- Floor of a rope winch at the end of a camera track. It joins winch, track and end buffer.
- Datum: the drum's upright axis; y points away from the track.
- Drum: lower bearing 15 × 32 × 9 mm, carrying about 1050 N.
- Track: two ties with M6 threads at x = −28 and 72, y = −169, −143, 137 and 163.
- Buffer block: 56 × 40 mm, centred at y = −330, M6 threads at ±21 and ±12 from its centre. It takes 3300 N along the track, 22 mm above this part's top.
- Four 16 mm posts with M6 threads at x = ±73, y = −62 and 217.
- Rail feet lie at x = −108 and 152.
- An earth wire ends here. Wet turf lies 10 mm below.
- 12 a year.

Rope pull, buffer shock and track all meet here, so one plate joins them without brackets. It is 170 × 585 × 12 mm aluminium, milled because the bearing needs an accurate seat.

The buffer's 3300 N acts 28 mm above the plate's mid-plane, giving 92 N m. Across the row of countersunk tie screws, the weakest section in its path, the bending stress stays below 30 N/mm².

The bearing seat is blind, 32.01 mm across and 9 mm deep, so the plate also covers the bearing against mud. A 28 mm relief, 1 mm deeper, keeps the turning inner ring off the floor, and a 2.5 mm hole drains water.

Eight countersinks keep the tie screws flush under the winch. Plain 6.6 mm holes take the post and block screws from below. An M4 thread takes the earth wire.

CAD program (CadQuery, mm):

```python
"""Winch base. The origin lies on its underside, level with the rails' end; the drum's axis stands at x = 0, y = 130."""

import cadquery as cq

TIE_ROW = 13
TIE_INNER = 50
ROPE_X = 28
SHEAVE_D = 100
SHEAVE_S = 130
SHEAVE_X = ROPE_X - SHEAVE_D / 2
STATION_W = 170
STATION_T = 12
STATION_IN = -225
WINCH_OUT = 360
FOOT_S = 280
BLOCK_S = -200
BLOCK_SCREWS = (21, 12)
WINCH_FRONT = 55
WINCH_POSTS = [(x, s) for x in (-73, 73) for s in (WINCH_FRONT + 13, WINCH_OUT - 13)]
WINCH_RELIEF = (28, 1)
WINCH_EARTH = (-56, 250)
BEARING = (15, 32, 9)  # 6002: bore, outside, width
WINCH_SEAT = 32.01
CLEAR = {3: 3.4, 4: 4.5, 5: 5.5, 6: 6.6, 8: 9, 10: 11}


def countersunk(plate, places, size):
    """Holes for ISO 10642 screws."""
    return plate.pushPoints(places).cskHole(CLEAR[size], 2 * 1.12 * size, 90)


TIE_INNER_HOLES = [(x, y) for x in (-TIE_INNER, TIE_INNER) for y in (-TIE_ROW, TIE_ROW)]
BLOCK_HOLES = [(i * BLOCK_SCREWS[0], j * BLOCK_SCREWS[1]) for i in (-1, 1) for j in (-1, 1)]


def station_holes(hand):
    """Screws into the ties."""
    return [(hand * (x - SHEAVE_X), s + y) for s in (-2 * TIE_ROW, FOOT_S) for x, y in TIE_INNER_HOLES]


def station_plate(hand, out):
    plate = (
        cq.Workplane("XY")
        .center(0, (out + STATION_IN) / 2)
        .rect(STATION_W, out - STATION_IN)
        .extrude(STATION_T)
        .edges("|Z")
        .fillet(5)
        .faces(">Z")
        .workplane(origin=(0, 0, STATION_T))
    )
    plate = countersunk(plate, station_holes(hand), 6)
    return plate.pushPoints([(x, BLOCK_S + y) for x, y in BLOCK_HOLES]).hole(CLEAR[6])


def winch_seat(plate, place):
    """Blind, so that the plate is the bearing's cover; the relief clears the inner ring."""
    return (
        plate.pushPoints([place])
        .hole(WINCH_SEAT, BEARING[2])
        .pushPoints([place])
        .hole(WINCH_RELIEF[0], BEARING[2] + WINCH_RELIEF[1])
    )


base = station_plate(1, WINCH_OUT)
base = base.pushPoints(WINCH_POSTS).hole(CLEAR[6])
base = winch_seat(base, (0, SHEAVE_S))
base = base.pushPoints([(0, SHEAVE_S)]).hole(2.5)  # drain
base = base.pushPoints([WINCH_EARTH]).hole(4)

result = base
```
